A generator's engine and alternator, about 600 N together, stand on four rubber mounts. Two of these parts carry them across the bottom of the frame.

Datum: midway between the frame tubes, at the height of their tops.

- The frame tubes are 30 mm in diameter, with centres at ±260 mm; the part is welded to them. At the part that holds the leg they start to bend upward 17 mm from its centre line, on a radius of 80 mm.
- Mounts: 40 mm across, one M8 stud each, at -155 and +35 mm, 150 N each.
- One of the two parts also holds a leg, 50 mm wide, flat against its underside, by M8 bolts from below at ±123 mm, and an M6 earth bolt at -90 mm. The generator stands on two wheels and this leg, which takes about 600 N with a full tank. Both parts are to be the same.
- Nothing may hang below the frame tubes.
- Outdoor use, with constant engine shake. 80,000 a year.

A rail between two tubes needs depth for stiffness, a flat top for the mounts and an open underside for the leg. A hat section gives all three. It is folded from 2.28 mm DC01 sheet in a progressive die: 62 mm wide over its walls, with 15 mm brims, reaching 23 mm below the tube tops, so it stays above the tubes' undersides.

At the +35 mm mount the bending moment is 23.8 N·m; with the stud hole taken out, the stress is 13 MPa. The sag is about 0.1 mm. The flat inside is 51 mm wide, enough for the leg.

At each end a tongue 34 mm wide lies on top of the tube and takes the weight directly, while the walls are cut to follow the tube's side for welding. On the part with the leg the load turns round: the leg pushes up with 600 N, the mounts take up 300 N of it, and the frame hangs on the part's ends with the other 300 N, which the welds hold and not the tongues. Even if all of that came on the end next to the -155 mm mount, which also pushes down outside the leg's bolt, it would be 300 N × 122 mm + 150 N × 32 mm = 41 N·m at that bolt, or 22 MPa. Every rail has all the holes: 9 mm for studs, 10.7 mm for weld nut pilots and 6.6 mm for the earth bolt.

CAD program (FreeCAD, mm):

```python
"""Base rail."""

import FreeCAD as App
import Part
from FreeCAD import Vector

TUBE_D = 30
TUBE_R = TUBE_D / 2
SIDE_Y = 260
RAIL_T, RAIL_R, RAIL_W, RAIL_H, RAIL_BRIM, TONGUE_W = 2.28, 3, 62, 23, 15, 34
WELD_NUTS = {6: (11, 5, 8), 8: (14, 6.5, 10.5)}  # DIN 929: across flats, height, pilot
NUT_HOLE = {d: pilot + 0.2 for d, (_, _, pilot) in WELD_NUTS.items()}
RAIL_EARTH_Y = -90
LEG_BOLT_Y = 123
MOUNT_Y = 95
AXIS_Y = -60

COPE_Z = 1 - TUBE_R  # the walls follow the frame tube, with room for the start of its bend
RAIL_END = SIDE_Y - (TUBE_R**2 - (COPE_Z + RAIL_R) ** 2) ** 0.5

wall, brim = RAIL_W / 2, RAIL_W / 2 + RAIL_BRIM
section = [
    (-brim, RAIL_T - RAIL_H),
    (-wall, RAIL_T - RAIL_H),
    (-wall, RAIL_T),
    (wall, RAIL_T),
    (wall, RAIL_T - RAIL_H),
    (brim, RAIL_T - RAIL_H),
    (brim, -RAIL_H),
    (wall - RAIL_T, -RAIL_H),
    (wall - RAIL_T, 0),
    (-wall + RAIL_T, 0),
    (-wall + RAIL_T, -RAIL_H),
    (-brim, -RAIL_H),
]
inside_bends = [(s * wall, RAIL_T - RAIL_H) for s in (-1, 1)]
inside_bends += [(s * (wall - RAIL_T), 0) for s in (-1, 1)]
outside_bends = [(s * wall, RAIL_T) for s in (-1, 1)]
outside_bends += [(s * (wall - RAIL_T), -RAIL_H) for s in (-1, 1)]


def round_bends(shape, radius, corners):
    middles = [Vector(0, y, z) for y, z in corners]
    edges = [
        e for e in shape.Edges if any(e.CenterOfMass.distanceToPoint(m) < 0.01 for m in middles)
    ]
    return shape.makeFillet(radius, edges)


points = [Vector(-RAIL_END, y, z) for y, z in section]
rail = Part.Face(Part.makePolygon(points + points[:1])).extrude(Vector(2 * RAIL_END, 0, 0))
rail = round_bends(rail, RAIL_R, inside_bends)
rail = round_bends(rail, RAIL_R + RAIL_T, outside_bends)

tubes = [
    Part.makeCylinder(TUBE_R, 2 * RAIL_W, Vector(x, -RAIL_W, COPE_Z), Vector(0, 1, 0))
    for x in (-SIDE_Y, SIDE_Y)
]
below_tubes = [
    Part.makeBox(TUBE_D, 2 * RAIL_W, TUBE_R, Vector(x - TUBE_R, -RAIL_W, COPE_Z - TUBE_R))
    for x in (-SIDE_Y, SIDE_Y)
]
tongue = Part.makeBox(
    2 * SIDE_Y + 4, TONGUE_W, RAIL_T, Vector(-SIDE_Y - 2, -TONGUE_W / 2, 0)
)
tongue = tongue.makeFillet(2, [e for e in tongue.Edges if e.BoundBox.ZLength > RAIL_T / 2])

holes = [(AXIS_Y + s * MOUNT_Y, 9) for s in (-1, 1)]
holes += [(s * LEG_BOLT_Y, NUT_HOLE[8]) for s in (-1, 1)]
holes += [(RAIL_EARTH_Y, 6.6)]

result = rail
for cutter in tubes + below_tubes:
    result = result.cut(cutter)
result = result.fuse(tongue).removeSplitter()
for x, diameter in holes:
    result = result.cut(Part.makeCylinder(diameter / 2, RAIL_T + 2, Vector(x, 0, -1)))

Part.show(result)
```
